Once a turn, an indexer's spindle must trip a proximity sensor so that the controller can find zero. This part does the tripping. It rides on a bronze skirt behind the worm wheel; distances run from the skirt's free end.

- Skirt: 116 outside diameter, 14 long, ending at the wheel's larger face.
- One radial M4 tapped hole in the skirt, at 5.5.
- Inductive sensor, 8 diameter, pointing at the axis: centred at 7, face 70 from the axis. It works at a gap of 1 mm.
- The trip point must shift at least 7 mm each way round the skirt. The only access is a hex key, straight down on the screw through an oil filler hole.
- Up to about 22 rev/min, in oil.
- Yearly need: 300.

The sensor wants steel, so the dog is C45, cut from plate and milled.

It is a curved strap with a lug at one end. The strap spans 36 degrees of the skirt and is 4 mm thick, from 58 to 62 mm radius. The lug rises to 69 mm, which leaves the sensor its 1 mm gap. It is 6 degrees long, about 7 mm at the tip, close to the sensor's own 8 mm.

A width of 12 mm covers the sensor's face and stays 2 mm clear of the wheel.

For setting, the strap has a 21 x 4.5 mm slot under the single M4 screw, so the dog slides more than 7 mm each way once the screw is slack. The lug stands 19 degrees to one side of the slot's middle, out of the way of the screw's head and the key. The corner between lug and strap is rounded 4.5 mm for the milling cutter.

The part in CadQuery (millimetres):

```python
"""Home dog. It slides about 8 each way under a radial screw, which a key reaches through the filler.

Z runs along the spindle toward the wheel; the skirt's free end is at Z = 42.
"""

import math

import cadquery as cq

CLEAR = {3: 3.4, 4: 4.5, 5: 5.5, 6: 6.6, 8: 9}
FILLER_STATION = 47.5
SKIRT_D = 116
SKIRT_BACK = 42
DOG_R, DOG_TIP_R, DOG_WIDTH, DOG_SLOT, DOG_START, DOG_LUG, DOG_SPAN = 62, 69, 12, 21, 68, 6, 36  # the last three in degrees


def polar(radius, degrees):
    angle = math.radians(degrees)
    return radius * math.cos(angle), radius * math.sin(angle)


def dog_blank():
    lug_end = DOG_START + DOG_LUG
    end = DOG_START + DOG_SPAN
    corner = polar(DOG_R, lug_end)
    return (
        cq.Workplane("XY", origin=(0, 0, SKIRT_BACK))
        .moveTo(*polar(SKIRT_D / 2, DOG_START))
        .lineTo(*polar(DOG_TIP_R, DOG_START))
        .threePointArc(polar(DOG_TIP_R, DOG_START + DOG_LUG / 2), polar(DOG_TIP_R, lug_end))
        .lineTo(*corner)
        .threePointArc(polar(DOG_R, (lug_end + end) / 2), polar(DOG_R, end))
        .lineTo(*polar(SKIRT_D / 2, end))
        .threePointArc(polar(SKIRT_D / 2, DOG_START + DOG_SPAN / 2), polar(SKIRT_D / 2, DOG_START))
        .close()
        .extrude(DOG_WIDTH)
        .edges("|Z")
        .edges(cq.selectors.NearestToPointSelector((*corner, SKIRT_BACK + DOG_WIDTH / 2)))
        .fillet(4.5)
    )


def dog_slot():
    return (
        cq.Workplane("XZ", origin=(0, DOG_R, FILLER_STATION))
        .slot2D(DOG_SLOT, CLEAR[4])
        .extrude(6)
    )


result = dog_blank().cut(dog_slot())
```
